Design the piston for a small air cylinder that pushes a glue valve open; 300 a year.

The bore is 22 mm, anodised aluminium, and air comes at up to 0.7 MPa from above. The rod is 5 mm across and ends in a shoulder with an M4 thread, 8 mm long, pointing up. The piston's underside sits on that shoulder. A spring of 14 mm outside and 10.8 inside presses on the underside with 74 N when shut and 97 N when open. After 3 mm of travel the underside lands on the bore's floor, which is open inside 15 mm. The seal is an O-ring 18.5 x 2.

The air port's lower edge is 13.5 mm above the underside when shut. The piston is screwed on from above, about 25 mm down a 23 mm opening, with no access from the side. Air must not leak past the rod.

Brass C360 runs well on an anodised bore and turns quickly. Outside, groove and thread come from one chucking, so they share an axis; the other end is faced in a second.

At 21.9 across it has 0.05 mm of play all round. The groove's 18.5 root leaves 1.75 mm for the 2 mm ring, a squeeze of an eighth, and 2.6 mm of width gives the ring room to spread. The height of 10 stays below the air port and takes the rod's whole thread. Thread lock holds it and shuts the thread against air.

Two 2.5 mm holes in the top, 13 mm apart, take a pin spanner, which reaches it from above. If the rod is glued fast, 0.7 x 380 - 74 = 192 N presses on the shoulder's 7.1 mm², or 27 MPa, which brass takes.

CAD program (FreeCAD, mm):

```python
"""Valve piston. Screwed against the rod's shoulder; thread lock holds it and shuts the thread against air."""

import math
import FreeCAD as App
import Part
from FreeCAD import Vector


def pair(half, middle=0):
    return (middle - half, middle + half)


BORE_D = 22
PISTON_H = 10
PISTON_ROOT, PISTON_GROOVE = 18.5, 2.6  # squeezes a greased O-ring 18.5 x 2 by an eighth


def drilled(body, points, d, depth):
    """Blind holes that end in the drill's point."""
    tip = d / 2 * math.tan(math.radians(20))
    for p in points:
        bottom = p - Vector(0, 0, depth)
        hole = Part.makeCylinder(d / 2, depth, bottom)
        point = Part.makeCone(0, d / 2, tip, bottom - Vector(0, 0, tip))
        body = body.cut(hole.fuse(point))
    return body


def turned(outline):
    """A body of revolution about z, from (diameter, z) corners."""
    corners = [Vector(d / 2, 0, z) for d, z in outline]
    section = Part.Face(Part.makePolygon(corners + corners[:1]))
    return section.revolve(Vector(0, 0, 0), Vector(0, 0, 1), 360)


def spanner_holes(body, z):
    return drilled(body, [Vector(x, 0, z) for x in pair(6.5)], 2.5, 4)


d, (low, high) = BORE_D - 0.1, pair(PISTON_GROOVE / 2, PISTON_H / 2)
piece = turned([(4, 0), (d - 1, 0), (d, 0.5), (d, low), (PISTON_ROOT, low), (PISTON_ROOT, high), (d, high), (d, PISTON_H - 0.5), (d - 1, PISTON_H), (4, PISTON_H)])
piece = spanner_holes(piece, PISTON_H)

result = piece
Part.show(result)
```
